Two upright posts keep a rope-hung lifting beam from swinging under its bridge. Each post stands on the beam and slides between rollers 80 mm wide, which bear on four faces 70 mm from its axis, in two tiers 1,200 mm apart. Measured from the post's foot, the rollers touch it anywhere from 385 to 3,385 mm as the beam moves.

The foot fits over an upright plate 114 mm wide, 30 thick and 130 high, with two M16 screws from the front, 56 mm apart and 70 mm up. A 30 mm service pin passes front to back at 1,290 mm and carries 17 kN. Hard braking puts up to 2.4 kN on the post, 3.15 m below the lower rollers. Twelve a year.

Rollers on four faces call for a square section, and the plate inside the foot calls for a hollow one. The faces fix 140 mm across.

Braking gives 2.4 kN × 3.15 m = 7.6 kN m. With a 6 mm wall the section modulus is about 131,000 mm³, so the stress is 58 MPa. The same wall gives the pin 17 kN/(2 × 6 × 30) = 47 MPa.

The post is 3,790 mm long, so 405 mm still stands above the upper rollers at the lowest position. The pin's hole is 32 mm and goes through both walls. An 80 mm roller bridges it with 24 mm on each side. Two 17.5 mm holes in the front wall take the M16 screws, so the post can be lowered in from above and screwed down last. It is S355 tube, sawn and jig-drilled.

The part in build123d (millimetres):

```python
"""Guide post, with its origin at mid-length: the foot is at z = -1895, and the front faces -y.

LOCK_Z and SPINE_TOP, on which the foot stands, are heights above the hall floor.
"""

from collections import namedtuple
from build123d import *

Bar = namedtuple("Bar", "kind w h wall length")  # a length of stock, centred on its own z axis
RIGHT = (1, 0, 0)
BACK = (0, 1, 0)
UP = (0, 0, 1)
CLEAR = {5: 5.5, 6: 6.6, 8: 9, 10: 11, 12: 13.5, 16: 17.5, 20: 22, 24: 25}  # ISO 273 clearance holes
POST = Bar("box", 140, 140, 6, 3790)
LOCK_HOLE_D = 32
LOCK_Z = 5100
BEAM = Bar("box", 100, 150, 5, 6000)
BEAM_BOTTOM = 3520
BEAM_TOP = BEAM_BOTTOM + BEAM.h
SPINE = Bar("box", 160, 140, 5, 1600)
SPINE_TOP = BEAM_TOP + SPINE.h
POST_BOLTS = (-28, 28)
POST_BOLT_RISE = 70


def frame(x=0, y=0, z=0, along=UP, across=None):
    """A plane whose z runs along the given way."""
    along = Vector(along).normalized()
    if across is None:
        across = RIGHT if abs(along.Z) > 0.999 else Vector(UP).cross(along)
    return Plane((x, y, z), x_dir=across, z_dir=along)


def at(x=0, y=0, z=0, along=UP, across=None):
    return Location(frame(x, y, z, along, across))


def section(bar):
    """The cross-section of a stock bar."""
    with BuildSketch() as sketch:
        if bar.kind == "round":
            Circle(bar.w / 2)
        elif bar.kind == "rect":
            Rectangle(bar.w, bar.h)
        elif bar.kind == "box":
            RectangleRounded(bar.w, bar.h, 2 * bar.wall)
            RectangleRounded(bar.w - 2 * bar.wall, bar.h - 2 * bar.wall, bar.wall, mode=Mode.SUBTRACT)
        elif bar.kind == "channel":
            Rectangle(bar.w, bar.h, align=(Align.CENTER, Align.MIN))
            with Locations((0, bar.wall)):
                Rectangle(bar.w - 2 * bar.wall, bar.h, align=(Align.CENTER, Align.MIN), mode=Mode.SUBTRACT)
        else:
            Rectangle(bar.w, bar.h, align=Align.MIN)
            with Locations((bar.wall, bar.wall)):
                Rectangle(bar.w, bar.h, align=Align.MIN, mode=Mode.SUBTRACT)
    return sketch.sketch


def slab(sketch, thickness, plane=Plane.XY, mode=Mode.ADD):
    """Extrudes a sketch evenly to both sides of a plane."""
    extrude(plane.offset(-thickness / 2) * sketch, thickness, dir=plane.z_dir, mode=mode)


def stock(bar):
    slab(section(bar), bar.length)


def rounds(points, along, d, length, mode=Mode.ADD):
    with Locations(*[at(*point, along) for point in points]):
        Cylinder(d / 2, length, align=(Align.CENTER, Align.CENTER, Align.MIN), mode=mode)


def drill(points, along, d, depth):
    rounds(points, along, d, depth, Mode.SUBTRACT)


with BuildPart() as piece:
    stock(POST)
    drill([(x, -POST.h / 2, POST_BOLT_RISE - POST.length / 2) for x in POST_BOLTS], BACK, CLEAR[16], POST.wall)
    drill([(0, -POST.h / 2, LOCK_Z - SPINE_TOP - POST.length / 2)], BACK, LOCK_HOLE_D, POST.h)

result = piece.part
```
